This part hangs a pair of spray nozzles below a drone's arm, between a swivelling knuckle and a fork. Heights are in mm from the swivel's axis, downward.

- Knuckle: round socket, closed at 11 and open at 48; its bore widens from 16.1 at the closed end to 16.9 at the mouth. A 2.9 thread-forming screw enters at 30, along the swivel's axis.
- Fork: round socket, open at 112, with a ledge at 152 round a 12.9 hole that drains it; its bore widens from 16.1 at the ledge to 16.9 at the mouth. A 2.9 thread-forming screw enters at 144, square to the first.
- The screws must find their thread in this part; they fix height and direction.
- Knock: 50 N along the swivel's axis at the nozzles' tips, at 269.
- Weight counts, since it hangs near the end of the arm.
- Fertiliser, pesticide and hose water.
- 12,000 a year.

Where the rod leaves the knuckle, the knock bends it with 50 N x 221 mm = 11 N m. A tube of 15.9 mm with a 1.5 mm wall has a section modulus of 223 mm³, which gives 50 MPa. That is well below the yield of 6063-T6, at about 26 g.

The tube is a stock size that slides into both sockets, with 0.2 mm to spare at their bottoms and 1 mm at their mouths; the screws draw it against one side. It is sawn to 141 mm, +0/-0.5 mm: a longer one would push the cross holes out of line with the sockets', and the screws set the nozzles' height. Anodising after sawing and drilling protects it from spray, except in the threads, where the stainless screws cut through to the aluminium. They go in with a sealing paste, or fertiliser would eat the metal round them.

Two cross holes of 2.3 mm, at right angles to each other, take the thread-forming screws directly in the wall, without nuts or inserts. Both lie inside the sockets. The upper one pierces the sides that the knock strains most, and as the socket is wide at its mouth, the screw may take the knock first: 50 N x 239 mm = 12 N m on the 178 mm³ left beside the hole gives 67 MPa, still well below yield. Drilling them in one jig sets the fork parallel to the swivel's axis.

CAD program (build123d, mm):

```python
"""Nozzle rod. The swivel's axis is x, through the origin; z points up, so heights below it are negative."""

from functools import cache
from math import radians, tan
from build123d import *

PILOT = {2.9: 2.3, 3.5: 2.8}  # thread-forming screws
TUBE_WALL = 1.5
ROD_D, ROD_TOP, ROD_BOTTOM = 15.875, -11, -152  # heights from the rod's pivot
ROD_SCREWS_Z = (-30, -144)
X = Vector(1, 0, 0)
Y = Vector(0, 1, 0)


def slope(angle):
    return tan(radians(angle))


def join(*solids):
    add(list(solids))


def cut(*solids):
    add(list(solids), mode=Mode.SUBTRACT)


def level(z):
    return Plane.XY.offset(z)


def peg(d, at, way, length, draft=0.0):
    """A cylinder from a point; with draft it narrows as it goes, with a negative draft it widens."""
    plane = Plane(at, z_dir=way)
    return Solid.make_cone(d / 2, d / 2 - length * slope(draft), length, plane) if draft else Solid.make_cylinder(d / 2, length, plane)


@cache
def tube(d, wall, start, end):
    with BuildPart() as p:
        with BuildSketch(level(start)):
            Circle(d / 2)
            Circle(d / 2 - wall, mode=Mode.SUBTRACT)
        extrude(amount=end - start)
    return p.part


@cache
def make_rod():
    with BuildPart() as p:
        join(tube(ROD_D, TUBE_WALL, ROD_BOTTOM, ROD_TOP))
        cut(peg(PILOT[2.9], (-10, 0, ROD_SCREWS_Z[0]), X, 20), peg(PILOT[2.9], (0, -10, ROD_SCREWS_Z[1]), Y, 20))
    return p.part


result = make_rod()
```
